Some customers of our blower connect a hose, others a pipe. For the first group we need an adapter that screws into the outlet and can be taken out again.

The outlet has a G2 parallel female thread (59.6 mm), 24 mm deep, in an aluminium flange with a flat face of 73 mm diameter around it. The hose has a 60 mm bore and is held by a band clip. Air leaves at up to 0.57 bar and may be too hot to touch; the free bore should be at least 45 mm, so as not to choke about 300 m³/h. Fitters will tighten it with an ordinary large spanner, with thread sealant. We need 3,000 a year.

It is a round part with a thread, so it is turned from 6061-T6 tube, which is light and expands like the flange that it screws into. The bore is 50 mm: 300 m³/h passes at 0.083 / 0.00196 = 42 m/s.

The threaded end is 24 mm long, and its last 5 mm are relieved to Ø56 so that the collar pulls up flat on the face. Apart from the chamfered ends, the wall is thinnest there, at 3 mm. The collar is 64 mm across, with two flats 60 mm apart milled on it for the spanner.

The hose slides over a Ø57 barrel, and a Ø60 bead near the end fills its bore. The clip goes behind the bead. Pressure tries to push the hose off with 57,000 x 0.00283 = 161 N, which the clip and the 1.5 mm step have to hold. The stub stands 70 mm out of the flange.

CAD program (OpenSCAD, mm):

```openscad
// Hose stub.

$fn = 192;

G2 = 59.614;
STUB_D = 57;
STUB_BORE = 50;
STUB_L = 70;
STUB_BEAD = 60;
STUB_THREAD = 24;
STUB_RELIEF = 5;
STUB_COLLAR = 64;
STUB_FLATS = 60;  // for a spanner
STUB_NECK = 10;
eps = 0.01;

STUB = [
    [G2 / 2 - 2, -STUB_THREAD],
    [G2 / 2, 2 - STUB_THREAD],
    [G2 / 2, -STUB_RELIEF],
    [G2 / 2 - 1.8, -STUB_RELIEF],
    [G2 / 2 - 1.8, 0],
    [STUB_COLLAR / 2, 0],
    [STUB_COLLAR / 2, STUB_NECK - 3],
    [STUB_D / 2, STUB_NECK],
    [STUB_D / 2, STUB_L - 14],
    [STUB_BEAD / 2, STUB_L - 11],
    [STUB_BEAD / 2, STUB_L - 3],
    [STUB_D / 2 - 1, STUB_L]
];

module stub() {
    difference() {
        rotate_extrude()
            polygon(concat(
                [[STUB_BORE / 2, -STUB_THREAD]],
                STUB,
                [[STUB_BORE / 2, STUB_L]]
            ));
        for (side = [-1, 1])
            translate([0, side * (STUB_FLATS + 10) / 2, STUB_NECK / 2])
                cube([STUB_COLLAR, 10, STUB_NECK + 2 * eps], center = true);
    }
}

stub();
```
